One low-voltage coil end has to be connected to a cable lug at the end of the transformer. The conductor lies flat on one insulating post, in one upright plane.

With the origin at its upper end, x toward the coils and y up: the coil's terminal is 25 mm wide, with 11 mm holes at (0, -12.5) and (0, -42.5). The cable lug has 10.5 mm holes at (-215, -177) and (-185, -177). Another conductor, 25 mm wide, drops 45 mm to the left of this one and then runs 52 mm above it. A third runs 52 mm below. Keep 18 mm of air between them.

It carries 152 A all day in hot air, and 3.8 kA for 2 s in a fault. Joints should stay sound for years without attention. 300 a year.

Both joints lie in one plane but face different ways, so the conductor has to turn a corner on edge. Two straight bars would need another bolted joint, which is one more place to heat up. I bend a single copper bar.

The section is 25 × 5 mm, to suit the terminal. It carries 152 / 125 = 1.2 A/mm², and 2.2 where an 11 mm hole takes its share. The fault's 30 A/mm² warms the bar by only about 12 K in 2 s.

The bend has a mean radius of 62.5 mm, so its inside is 50 mm, twice the width. The outer edge stretches by 12.5 / 62.5 = 20%, which soft copper stands. It also leaves both bolted ends straight well past their second hole.

With this width, 20 mm stays free to the neighbour's drop and 27 mm between the level runs. Two holes at each end keep the joints from turning.

The part in OpenSCAD (millimetres):

```openscad
// LV bar x.

$fn = 192;

LIMB_PITCH = 410;
BAR_W = 25;
BAR_T = 5;
BAR_R = 62.5;
BAR_END_X = -615;
BAR_TOP_Z = 890;
BAR_FIRST_Z = 765;
BAR_PITCH = 52;
BAR_HOLES = [12.5, 42.5];  // from the end, as in a bar end 25 of DIN 43673
TERMINAL_X = 22.5;
CLEAR_10 = 11;
LIMB_XS = [-LIMB_PITCH, 0, LIMB_PITCH];
BAR_XS = [for (x = LIMB_XS, side = [-1, 1]) x + side * TERMINAL_X];
BAR_ZS = [for (i = [0 : len(BAR_XS) - 1]) BAR_FIRST_Z - i * BAR_PITCH];
k = 1;

run = BAR_XS[k] - BAR_END_X;
drop = BAR_TOP_Z - BAR_ZS[k];
eps = 0.1;

// points of the bend at radius r, from angle a to angle b
function bend(r, a, b) =
    let (n = $fn / 4)
    [for (i = [0 : n])
        let (t = a + (b - a) * i / n)
        [-BAR_R + r * cos(t), BAR_R - drop + r * sin(t)]];

module outline() {
    polygon(concat(
        [[BAR_W / 2, 0], [-BAR_W / 2, 0]],
        bend(BAR_R - BAR_W / 2, 0, -90),
        [[-run, -drop + BAR_W / 2], [-run, -drop - BAR_W / 2]],
        bend(BAR_R + BAR_W / 2, -90, 0)
    ));
}

module bar() {
    difference() {
        linear_extrude(BAR_T) outline();
        for (along = BAR_HOLES, spot = [[0, -along], [along - run, -drop]])
            translate([spot[0], spot[1], -eps])
                cylinder(h = BAR_T + 2 * eps, d = CLEAR_10);
    }
}

bar();
```
